To stiffen the tilt hinge of a phone stand, the user turns a small screw by thumb in a window in the stand's arm. It presses a plastic shoe on the hinge. Heights are from the lower face of its nut, and the screw points up.

- Nut: M2.5, 2 mm thick, on a ledge 1.1 mm thick.
- Shoe: underside at +4.5 when it touches. The screw must follow it 0.3 mm further, to take up the hinge's play.
- Window: down to −13.6, 11.5 mm wide. Its floor is 3.95 mm in front of the screw's axis, and the arm's back face 2.5 mm behind it.
- A thumb's 5 N at the rim should press the shoe with about 35 N.
- In plain view and handled often; it should look bright.
- 100,000 a year.

Thumb force sets the wheel. At 7.6 mm across, 5 N gives 19 mN·m, and on an M2.5 thread that is 0.019/(0.2 x 0.0025) = 38 N on the shoe. The wheel clears the window's floor by 0.15 mm and stands 1.3 mm out of the arm's back, where the thumb finds it. It is 6 mm long, with a bevelled edge. On a smooth chrome rim a thumb would slip: at a friction of 0.3 it would have to press with 5/0.3 = 17 N to turn the wheel with 5 N. So the rim has a straight knurl of 48 grooves, 0.5 mm apart and 0.2 mm deep, 7.6 mm across its crests, rolled on before plating. Where skin sinks into the grooves it bears on flanks of 45 degrees, and there a press of 5 x (1 − 0.3)/(1 + 0.3) = 2.7 N is enough.

The whole screw is 12.6 mm long. With its tip on the shoe, the wheel's cone is 0.6 mm below the ledge, twice the 0.3 mm that the hinge's play needs. The thread runs on 1 mm below the nut, so it never binds on the plain shank.

Wheel and shank are one piece of C10C wire: extruded, upset, then rolled for the thread and the knurl. The wheel is upset to 7.44 mm across, and rolling raises the knurl's crests to 7.6 mm. Chrome plating gives the bright finish and stands up to handling.

The model, in FreeCAD:

```python
"""Brake screw. The bright thumb screw in the arm's window, drawn from its foot. Its thread runs on 1 mm below its nut, and taking up the hinge's play needs 0.3."""

import FreeCAD as App
import Part
from FreeCAD import Vector

WHEEL_D, WHEEL_L, WHEEL_EDGE, WHEEL_CONE = 7.6, 6, 1, 0.4
KNURL_GROOVES, KNURL_DEPTH = 48, 0.2  # 0.5 mm apart on the rim
BRAKE_D = 2.5
BRAKE_PITCH = 0.45
BRAKE_L = 12.6

O, Z = Vector(0, 0, 0), Vector(0, 0, 1)


def outline(*points):
    return Part.Face(Part.makePolygon([*points, points[0]]))


def turned(*points):
    """Revolves an (r, z) profile about z."""
    return outline(*[Vector(x, 0, z) for x, z in points]).revolve(O, Z, 360)


def blank_d(d, pitch):
    """A shank's diameter before its thread is rolled."""
    return d - 0.65 * pitch


def rolled_shank(d, pitch, root, tip):
    """A shank along z, threaded from its tip to one and a half pitches short of its root."""
    step, blank = pitch if tip > root else -pitch, blank_d(d, pitch) / 2
    return turned((0, root), (blank, root), (blank, root + 1.5 * step), (d / 2, root + 1.5 * step), (d / 2, tip - 0.6 * step), (d / 2 - 0.6 * pitch, tip), (0, tip))


r = WHEEL_D / 2
wheel = turned((0, 0), (r - WHEEL_EDGE, 0), (r, WHEEL_EDGE), (r, WHEEL_L), (blank_d(BRAKE_D, BRAKE_PITCH) / 2, WHEEL_L + WHEEL_CONE), (0, WHEEL_L + WHEEL_CONE))
shank = rolled_shank(BRAKE_D, BRAKE_PITCH, WHEEL_L + WHEEL_CONE, BRAKE_L)
start_angle = 180 / KNURL_GROOVES
screw = wheel.fuse(shank).removeSplitter().rotated(O, Z, start_angle)  # puts the rim's seam in a groove

# the knurl's grooves, with flanks of 45 degrees, give the thumb its hold
groove = outline(
    Vector(r + KNURL_DEPTH, 0, 0),
    Vector(r, KNURL_DEPTH, 0),
    Vector(r - KNURL_DEPTH, 0, 0),
    Vector(r, -KNURL_DEPTH, 0),
).extrude(Vector(0, 0, WHEEL_L + WHEEL_CONE))
grooves = [groove.rotated(O, Z, start_angle + i * 360 / KNURL_GROOVES) for i in range(KNURL_GROOVES)]

result = screw.cut(grooves)
Part.show(result)
```
